Once a dial indicator is zeroed, its rotating bezel has to be locked. A thumb screw in the case does this through a small clamping piece.

Positions run along the case's axis, from the screw's axis toward the dial:

- The case is 55 mm in diameter. The M3 screw enters it radially; its flat head is 8.5 mm across.
- The bezel begins at 4.1 mm with a smooth land 57 mm in diameter. At 5.1 mm it steps up to 59 mm.
- The piece must press on the land, not on the step, and must not scratch its way round as the bezel turns when loose.
- Finger torque of 0.1 N m pulls the screw in with about 160 N.
- Skin, oil and coolant touch it.
- 10,000 a year.

The land stands 1 mm higher than the case, so the piece is a small bridge: a toe on the bezel and a heel of 1 mm on the case. That keeps it level under the screw's head.

I blank it from 0.5 mm stainless 304, which needs no coating, and turn the heel down on a multi-slide.

The toe reaches 5 mm from the screw. It covers 0.9 mm of the land and stops 0.1 mm before the step. The heel stands 4 to 4.5 mm away on the other side. The 8.5 mm head presses within about 0.5 mm of each support, which keeps the bending in the sheet small.

About half the pull, 80 N, lands on the bezel. At friction 0.15 that adds 80 x 0.15 x 28.5 = 0.34 N m.

It is 7 mm wide, with a 3.2 mm hole and rounded toe corners that do not catch the bezel or fingers.

CAD program (CadQuery, mm):

```python
"""Lock shoe. The toe, on +x, lies on the bezel and the heel stands on the case."""

import cadquery as cq

CASE_D = 55
LOCK = 3
SHOE_W, SHOE_T, SHOE_HEEL, SHOE_TOE = 7, 0.5, 4.5, 5
LAND_D = 57

heel = (CASE_D - LAND_D) / 2

shoe = (
    cq.Workplane("XZ")
    .moveTo(SHOE_TOE, 0)
    .lineTo(SHOE_TOE, SHOE_T)
    .lineTo(2 * SHOE_T - SHOE_HEEL, SHOE_T)
    .tangentArcPoint((-SHOE_HEEL, -SHOE_T), relative=False)
    .lineTo(-SHOE_HEEL, heel)
    .lineTo(SHOE_T - SHOE_HEEL, heel)
    .lineTo(SHOE_T - SHOE_HEEL, -SHOE_T)
    .tangentArcPoint((2 * SHOE_T - SHOE_HEEL, 0), relative=False)
    .close()
    .extrude(SHOE_W / 2, both=True)
    .edges("|Z and >X")
    .fillet(1.5)
    .faces(">Z")
    .workplane(origin=(0, 0, 0))
    .hole(LOCK + 0.2)
)

result = shoe
```
